This is the side member of a roller table from which a robot picks sacks. Sixteen rollers of 80 mm lie 114.3 mm apart. Their fixed axles are 940 mm long with M8 threads in the ends, and they hang between two of these members. Measure heights from the axles. The robot lifts the sacks straight up on forks that reach between the rollers. No sack may rest or catch on the member, so it stays below the rollers' tops at +40. Along one side, drive chains rise to +31.5 and come within 7.5 mm of the axle ends.

Two 50 mm square legs stand under each member, 1,600 mm apart, with their tops at -74 and their outer faces 946 mm apart across the table. Each side carries about 1.1 kN of rollers and sacks. 80 a year.

A row of holes in line and a stiff edge suggest a folded channel. It is 3 mm S235, cut flat and bent, 1,800 mm long and 110 mm high. The top lies at +36, so the rollers stand 4 mm proud and no sack rests on the channel.

The foot flange is 50 mm wide to sit fully on the legs. The top flange is only 22 mm wide. Its underside is at +33 and passes 1.5 mm over the chains. The rollers hang in the same channel, so this gap depends on the fold and not on how the channel is set. The M8 screws have 0.5 mm of play in their holes, so the underside is held to 33 ±0.5 mm above the holes' centres, which leaves at least 0.5 mm. Sixteen 9 mm holes take the axles' M8 screws.

With 1.1 kN spread over 1.6 m, bending is 220 N m and the stress about 16 MPa. The cut edges stay within reach of hands, so they are broken by 0.3 mm.

The model, in FreeCAD:

```python
"""Pick channel. z = 0 is its top, 36 mm above the axles; y = 0 is the web's outer face, and the flanges point to +y."""

import math
import FreeCAD as App
import Part
from FreeCAD import Vector


def polar(r, angle):
    return r * math.cos(math.radians(angle)), r * math.sin(math.radians(angle))


EDGE_BREAK = 0.3  # x 45 degrees, dressed by hand on the cut edges that stay open to the hand
BEND_RADIUS = 1.25  # times the sheet's thickness
CHAIN_PITCH = 9.525  # ISO 606 06B
TINE_PITCH = 12 * CHAIN_PITCH
CHANNEL_H, CHANNEL_T, CHANNEL_TOP, CHANNEL_FOOT = 110, 3, 22, 50
PICK_L = 1800
ROLLERS = 16
ROLLER_DROP = 36
ROLLER_XS = [TINE_PITCH * (k - (ROLLERS - 1) / 2) for k in range(ROLLERS)]

INNER_R = BEND_RADIUS * CHANNEL_T
OUTER_R = INNER_R + CHANNEL_T


def point(y, z):
    """A point of the section at the channel's -x end."""
    return Vector(-PICK_L / 2, y, z)


def line(start, end):
    return Part.LineSegment(point(*start), point(*end)).toShape()


def bend(z, r, start, end):
    """A quarter arc round (OUTER_R, z), between two angles in the section."""
    ends = [polar(r, angle) for angle in (start, (start + end) / 2, end)]
    return Part.Arc(*[point(OUTER_R + y, z + dz) for y, dz in ends]).toShape()


def channel(length, cuts):
    t, h = CHANNEL_T, CHANNEL_H
    high, low = -OUTER_R, OUTER_R - h  # heights of the bends' axes
    section = Part.Wire([
        line((CHANNEL_TOP, 0), (OUTER_R, 0)),
        bend(high, OUTER_R, 90, 180),
        line((0, high), (0, low)),
        bend(low, OUTER_R, 180, 270),
        line((OUTER_R, -h), (CHANNEL_FOOT, -h)),
        line((CHANNEL_FOOT, -h), (CHANNEL_FOOT, t - h)),
        line((CHANNEL_FOOT, t - h), (OUTER_R, t - h)),
        bend(low, INNER_R, 270, 180),
        line((t, low), (t, high)),
        bend(high, INNER_R, 180, 90),
        line((OUTER_R, -t), (CHANNEL_TOP, -t)),
        line((CHANNEL_TOP, -t), (CHANNEL_TOP, 0)),
    ])
    sheet = Part.Face(section).extrude(Vector(length, 0, 0))

    # the edges of both ends and of both flange tips, but not those across the thickness
    dressed = []
    for edge in sheet.Edges:
        centre = edge.CenterOfMass
        at_end = math.isclose(abs(centre.x), length / 2, abs_tol=0.001)
        at_tip = any(math.isclose(centre.y, y, abs_tol=0.001) for y in (CHANNEL_TOP, CHANNEL_FOOT))
        if (at_end or at_tip) and not math.isclose(edge.Length, t, abs_tol=0.001):
            dressed.append(edge)
    piece = sheet.makeChamfer(EDGE_BREAK, dressed)

    return piece.cut([Part.makeCylinder(r, 10, Vector(x, -5, z), Vector(0, 1, 0)) for x, z, r in cuts])


result = channel(PICK_L, [(x, -ROLLER_DROP, 4.5) for x in ROLLER_XS])
Part.show(result)
```
